The output of a robot's wrist joint needs a hub that ties gear, bearing and next link together. Zero is the bearing's outer face; positive is into the joint.

- Bearing inner ring: bore 35 mm, 0 to 14.5, with eight M4 threads on a 45 mm circle.
- Gear cup: seats at 15 on a 0.2 mm friction shim. Bore 16 mm, centred within 0.01 mm; eight M5 screws on a 24 mm circle, tightened to 9.7 kN, reach 7.8 mm beyond the shim.
- Seal lip: runs on 85 mm, between -5 and -1.
- Next link's socket: 89.06 mm, from -6 to -20, six radial M4 screws at -12.5 from 0° on, and a slot at 90° for a 4 mm clocking pin.
- Cable tube: 13.545 mm, pressed in from outside, its collar at -8.

Torque peaks at 82 N m; bending is about 20 N m. 400 a year.

The gear's screws decide the material. Each pulls 9.7 kN on under 8 mm of thread, roughly 100 MPa of shear in the aluminium. 6061 breaks at about 200, which leaves little for overtightening and repeated loads, so I use 7075-T6, which bears about 330.

All fits are round and share one axis, so the hub is turned and then drilled in a jig. Two pilots do the centring: 34.99 mm in the bearing and 15.99 mm in the gear cup. The bearing pilot stops at 14.8 mm to leave room for the shim.

An 8 mm web takes the bearing screws. They go in from a hollow 71 mm wide and 12 mm deep, so their heads stay inside the next link. Round it runs a spigot of 89 mm with a 9 mm rim, deep enough for the six M4 threads and the pressed pin. At 82 N m each of those screws would see only about 310 N, even without the pin.

The part in OpenSCAD (millimetres):

```openscad
// Small hub. The bearing's outer face, the brief's zero, is at z = -53 here; z points into the joint.

$fn = 96;
eps = 0.01;

LEAD_IN = 0.5;
PRESS = 0.02;
SNUG = 0.01;

JOINT_GAP = 1;
SEAL_W = 4;
PIN_D = 4;
PIN_L = 8;
PIN_PROUD = 1.5;
SHIM_T = 0.2;
TUBE_STEP = 0.5;

// axes 4 to 6: size 20 gear set
face = 58;
spigot_d = 89;
socket = 14;
radial_at = 6.5;
radial_count = 6;
m = 4;
m_clear = 4.5;
hub_web = 8;
hub_rim = 9;
seal_bore = 85;
bearing_bore = 35;
bearing_w = 15;
roller_d = 66;
inner_pcd = 45;
boss_h = 4;
boss_bore = 16;
boss_pcd = 24;
cup_m = 5;
cup_pitch = 0.8;
cup_screw = 12;
journal_d = 12;
tube_d = journal_d + 1;

// the heights at which the parts stack up
z_bearing = -face + SEAL_W + 1;
z_dish = z_bearing - hub_web;
z_web = z_bearing + bearing_w;

HUB_KEY = 90;

neck = -face - JOINT_GAP;
r = spigot_d / 2;
bore = (tube_d + TUBE_STEP) / 2;
end = neck - socket;
pilot = z_web + boss_h - 1;
spigot = neck - radial_at;

hub_section = [
    [r - hub_rim, end, LEAD_IN],
    [r, end, 2 * LEAD_IN],
    [r, neck, LEAD_IN],
    [seal_bore / 2, neck],
    [seal_bore / 2, z_bearing - 0.5, LEAD_IN],
    [roller_d / 2 - 4, z_bearing - 0.5],
    [roller_d / 2 - 4.5, z_bearing],
    [(bearing_bore - SNUG) / 2, z_bearing],
    [(bearing_bore - SNUG) / 2, z_web - SHIM_T, LEAD_IN],
    [(boss_bore - SNUG) / 2, z_web - SHIM_T],
    [(boss_bore - SNUG) / 2, pilot, LEAD_IN],
    [bore, pilot, LEAD_IN],
    [bore, z_dish],
    [r - hub_rim, z_dish]
];

// The points of a closed outline; a corner [r, z, c] is broken by c.
function chamfered(corners) =
    let (n = len(corners))
    [for (k = [0 : n - 1])
        let (corner = corners[k], here = [corner[0], corner[1]])
        for (p = len(corner) < 3 ? [here] :
            [for (other = [corners[(k + n - 1) % n], corners[(k + 1) % n]])
                let (way = [other[0], other[1]] - here)
                here + corner[2] * way / norm(way)])
            p];

// A half section [r, z] revolved about z.
module turned(corners) {
    rotate_extrude($fn = 192)
        polygon(chamfered(corners));
}

// A hole down from its mouth at z = 0; with a pitch, the tapping drill runs on below the thread.
module hole(d, depth, pitch = 0) {
    translate([0, 0, -depth])
        cylinder(d = d, h = depth + eps);
    if (pitch > 0)
        translate([0, 0, -depth - 2 * pitch])
            cylinder(d = d - pitch, h = depth + 2 * pitch);
}

module bolt_circle(d, count, z) {
    for (k = [0 : count - 1])
        rotate([0, 0, 360 * k / count])
            translate([d / 2, 0, z])
                children();
}

// Points a hole at the axis from the spigot's skin.
module radial(angle) {
    rotate([0, 0, angle])
        translate([r, 0, spigot])
            rotate([0, 90, 0])
                children();
}

module hub_holes() {
    bolt_circle(inner_pcd, 8, z_bearing)
        hole(m_clear, hub_web + eps);

    bolt_circle(boss_pcd, 8, z_web - SHIM_T)
        hole(cup_m, cup_screw - boss_h + 2, cup_pitch);

    for (k = [0 : radial_count - 1])
        radial(360 * (k + 0.5) / radial_count + 90)
            hole(m, hub_rim + 1);

    radial(HUB_KEY)
        hole(PIN_D - PRESS, PIN_L - PIN_PROUD);
}

difference() {
    turned(hub_section);
    hub_holes();
}
```
